- Joins the front and back covers of a robot's head to its nodding frame, on the right side.
- Datum: the nod axis at the centre plane. "Ahead" and "up" follow the face, which is tilted 22° upward.
- Frame: a flat face 28 mm to the right, with M3 threads 20 mm before and behind the axis and 26 mm above it, measured level and upright.
- On that face stand a bearing cup, 31 mm across, on the axis, and a nut, 9.2 mm over its corners, 22 mm straight above it.
- Front cover: M4 threads 48 mm right, 28 mm down and 86 mm up, on a plane 96 mm ahead.
- Back cover: 4.5 mm holes 15 mm right, 70 and 122 mm up, on a plane 72 mm behind. It goes on last, so no tool reaches behind its screws.
- The head weighs 1.2 kg; someone may push the face with 30 N.
- Required: 300 a year.

Three flat seats in two directions make a folded sheet: one leg along the frame, a front flange turned outward and a back flange turned inward. It is a Z in 2 mm 5052 aluminium, cut on the laser and bent.

The front flange is cut away between its two screws, which leaves two lugs 18 mm wide. If one bracket takes the whole push, each lug carries 15 N at 9 mm: 15 × 9 / 12 = 11 MPa. The sheet could be thinner for strength, but it also has to hold nuts.

Those sit in the back flange. Its two 5.4 mm holes take self-clinching M4 nuts, since nobody can hold a nut there once the head is closed.

The leg's lower edge passes 19 mm from the axis, clear of the bearing cup, and a round notch in that edge, 13 mm across, clears the nut above it. Two windows take out weight that the nod drive would have to lift.

The part in FreeCAD (millimetres):

```python
"""Right head bracket. The nod axis lies at y = 0, z = 805; the robot faces -y, and its right is -x."""

import FreeCAD as App
import Part
from FreeCAD import Vector
from math import sin, tan

LEFT, RIGHT = Vector(1, 0, 0), Vector(-1, 0, 0)


def both(*points):
    return [(side * x, y) for side in (1, -1) for x, y in points]


CLEAR = {2.5: 2.9, 3: 3.4, 4: 4.5, 5: 5.5, 6: 6.6, 8: 9}
CLINCH_HOLE = {4: 5.4, 5: 6.4, 6: 8.7}
SHEET = 3
THIN_SHEET = 2
PITCH_Z = 805
FACE_RISE = 22
FACE = App.Placement(Vector(0, 0, PITCH_Z), App.Rotation(LEFT, 90 - FACE_RISE))  # x to the left, y up the face, z along its normal
HEAD_FRONT_SEAT, HEAD_FRONT_SCREWS, HEAD_BACK_SEAT, HEAD_BACK_SCREWS = 96, both((48, -28), (48, 86)), -72, both((15, 70), (15, 122))  # on the face's plane and along its normal
SMALL_SERVO = dict(horn=(20, 7))
YOKE_HALF = 18
NOD_PIN_R = 22
FRAME_HALF = YOKE_HALF + SMALL_SERVO["horn"][1]
FRAME_SCREWS = both((20, 26))
CUP_X = FRAME_HALF + SHEET
HEAD_FOLD = [  # across the head, along the face's normal, and the corner's radius
    (56, HEAD_FRONT_SEAT, 0),
    (CUP_X, HEAD_FRONT_SEAT, 2 * THIN_SHEET),
    (CUP_X, HEAD_BACK_SEAT + THIN_SHEET, THIN_SHEET),
    (8, HEAD_BACK_SEAT + THIN_SHEET, 0),
    (8, HEAD_BACK_SEAT, 0),
    (CUP_X + THIN_SHEET, HEAD_BACK_SEAT, 2 * THIN_SHEET),
    (CUP_X + THIN_SHEET, HEAD_FRONT_SEAT - THIN_SHEET, THIN_SHEET),
    (56, HEAD_FRONT_SEAT - THIN_SHEET, 0),
]
HEAD_LEG = [(110, -36), (78, -36), (33, 7), (-35, 35), (-54, 62), (-90, 62), (-90, 130), (-54, 130), (78, 94), (110, 94)]  # along the face's normal, and up the face
HEAD_WINDOWS = [[(80, -20), (80, 82), (22, 97), (22, 32), (40, 20)], [(10, 37), (10, 100), (-56, 118), (-56, 78), (-28, 50)]]


def holes(d, points, depth, down):
    """Round holes from the points down."""
    return [Part.makeCylinder(d / 2, depth, p, down) for p in points]


def polygon(points, radii):
    """A flat face with a radius at each corner; 0 keeps the corner sharp."""
    corners = []
    for i, (p, r) in enumerate(zip(points, radii)):
        if not r:
            corners.append((p, p, p))
            continue
        a = (points[i - 1] - p).normalize()
        b = (points[(i + 1) % len(points)] - p).normalize()
        half = a.getAngle(b) / 2
        middle = p + (a + b).normalize() * (r / sin(half) - r)
        corners.append((p + a * (r / tan(half)), middle, p + b * (r / tan(half))))
    edges = []
    for i, (start, middle, end) in enumerate(corners):
        if radii[i]:
            edges.append(Part.Arc(start, middle, end).toShape())
        edges.append(Part.LineSegment(end, corners[(i + 1) % len(corners)][0]).toShape())
    return Part.Face(Part.Wire(edges))


def side_prism(points):
    """A block across the left half of the head, from its outline seen from the side."""
    outline = [Vector(0, up, out) for out, up in points]
    return polygon(outline, [6] * len(outline)).extrude(LEFT * 60)


def make_left_head_bracket():
    """Joins the head's front and back to its frame"""
    # In the face's frame
    fold = polygon([Vector(x, -140, out) for x, out, r in HEAD_FOLD], [r for x, out, r in HEAD_FOLD])
    part = fold.extrude(Vector(0, 280, 0))
    part = part.common(side_prism(HEAD_LEG))
    for window in HEAD_WINDOWS:
        part = part.cut(side_prism(window))

    down = Vector(0, 0, -1)
    opening = [Vector(59 + x, 29 + y, HEAD_FRONT_SEAT) for x, y in ((-20, -47), (20, -47), (20, 47), (-20, 47))]
    part = part.cut(polygon(opening, [5] * 4).extrude(down * THIN_SHEET))
    front = [Vector(x, y, HEAD_FRONT_SEAT) for x, y in HEAD_FRONT_SCREWS[:2]]
    back = [Vector(x, y, HEAD_BACK_SEAT + THIN_SHEET) for x, y in HEAD_BACK_SCREWS[:2]]
    part = part.cut(holes(CLEAR[4], front, THIN_SHEET, down) + holes(CLINCH_HOLE[4], back, THIN_SHEET, down))
    part = part.transformed(FACE.toMatrix())

    # In the robot's frame
    outside = CUP_X + THIN_SHEET
    screws = [Vector(outside, y, PITCH_Z + z) for y, z in FRAME_SCREWS]
    pin = [Vector(outside, 0, PITCH_Z + NOD_PIN_R)]
    return part.cut(holes(CLEAR[3], screws, THIN_SHEET, RIGHT) + holes(13, pin, THIN_SHEET, RIGHT))


result = make_left_head_bracket().mirror(Vector(0, 0, 0), Vector(1, 0, 0))
Part.show(result)
```
